The rear cover of a mirror motor also holds the lamp of its optical encoder. Depths run rearward from the cover's front face, x toward the connector.

- In front lies a Ø16.5 spacer, with two pilots on a Ø9.25 circle, 0.8 long, that centre the cover.
- A Ø8.6 vane turns between depths 0.1 and 1.1.
- LED: body 3 × 2.8 × 1.75, with terminals 2.2 wide and 3.5 across, on the axis, shining forward. It has to light sensor cells 2.3 to 3.9 from the axis, 0.4 ahead of the face. Stray light is unwelcome.
- Its two Ø0.5 leads, 1.25 either side of centre, leave toward +x.
- Two M1.6 × 8 screws at y ±6.4, heads Ø3.2 × 1.3, clamp the stack. Their threads start 2 ahead of the face and need about 3 of engagement.
- A Ø14 label goes on the back.
- Room: 9 deep. Quantity: 5,000 a year.

A solid cover protects the encoder from knocks, and black anodising cuts reflections, so it is turned from aluminium 6061-T6 and milled at the rear.

It is Ø16.5 and 5.7 mm deep. The front cavity, Ø9.4 × 2, takes the pilots and clears the vane by 0.4 mm all round and 0.9 mm behind. The LED goes in from the rear, into a Ø4.4 hole, 3.1 deep, that centres it by its corners to within 0.21 mm. The 0.6 mm web in front has a Ø2.4 hole, flared toward the cells so the light can spread over them.

A slot 3.5 wide and 2 deep leads the wires out toward the connector. Once the LED is glued in, a bead of black resin closes the slot, which keeps stray light out and holds the wires.

The screw pockets are 2.7 deep, which sinks the heads and leaves 3 mm to clamp. The 8 mm screws then reach 8 − 3 − 2 = 3 mm into their threads. The pockets are 3.5 wide and open to the rim, and the holes are Ø1.8.

The model, in FreeCAD:

```python
"""Cap. Origin: the middle of the rear face; z runs forward, so a depth in the brief is CAP_H - z."""

import math

import FreeCAD as App
import Part
from FreeCAD import Vector

BODY_D = 16.5  # motor shell, board, spacer and cap
LEAD_IN = 0.3
CAP_SCREW_Y = 6.4
CAP_SCREW_HOLE = 1.8
CAP_H, CAP_CHAMFER = 5.7, 0.7
CAVITY_D, CAVITY_DEPTH = 9.4, 2
POCKET_W, POCKET_DEPTH, LEAD_SLOT_DEPTH = 3.5, 2.7, 2
LED_HOLE, LED_FLARE, LED_ROOM_D, LED_ROOM_DEPTH = 2.4, 0.4, 4.4, 3.1
CAP_SCREWS = [(0, CAP_SCREW_Y), (0, -CAP_SCREW_Y)]


def screw_pocket(x, y):
    """The pocket for a screw's head: round about the screw, open to the outside."""
    r = POCKET_W / 2
    a, b = Vector(x - r, y, 0), Vector(x + r, y, 0)
    sides = Part.makePolygon([b, Vector(x + r, 2 * y, 0), Vector(x - r, 2 * y, 0), a])
    end = Part.Arc(a, Vector(x, y - math.copysign(r, y), 0), b).toShape()
    return Part.Face(Part.Wire(sides.Edges + [end])).extrude(Vector(0, 0, POCKET_DEPTH))


cap = Part.makeCone(BODY_D / 2 - CAP_CHAMFER, BODY_D / 2, CAP_CHAMFER)
cap = cap.fuse(Part.makeCylinder(BODY_D / 2, CAP_H - CAP_CHAMFER, Vector(0, 0, CAP_CHAMFER)))
cap = cap.cut(Part.makeCylinder(LED_HOLE / 2, CAP_H))

cavity_z = CAP_H - CAVITY_DEPTH
cap = cap.cut(Part.makeCylinder(CAVITY_D / 2, CAVITY_DEPTH, Vector(0, 0, cavity_z)))
cap = cap.cut(Part.makeCone(CAVITY_D / 2, CAVITY_D / 2 + LEAD_IN, LEAD_IN, Vector(0, 0, CAP_H - LEAD_IN)))
cap = cap.cut(Part.makeCone(LED_HOLE / 2, LED_HOLE / 2 + LED_FLARE, LED_FLARE, Vector(0, 0, cavity_z - LED_FLARE)))  # lets the light spread over the cells
cap = cap.cut(Part.makeCylinder(LED_ROOM_D / 2, LED_ROOM_DEPTH))  # centres the LED by its corners
cap = cap.cut(Part.makeBox(BODY_D, POCKET_W, LEAD_SLOT_DEPTH, Vector(0, -POCKET_W / 2, 0)))  # the slot for its leads

for x, y in CAP_SCREWS:
    cap = cap.cut(screw_pocket(x, y))  # pockets for the screws' heads
    cap = cap.cut(Part.makeCylinder(CAP_SCREW_HOLE / 2, CAP_H, Vector(x, y, 0)))

result = cap.removeSplitter()
Part.show(result)
```
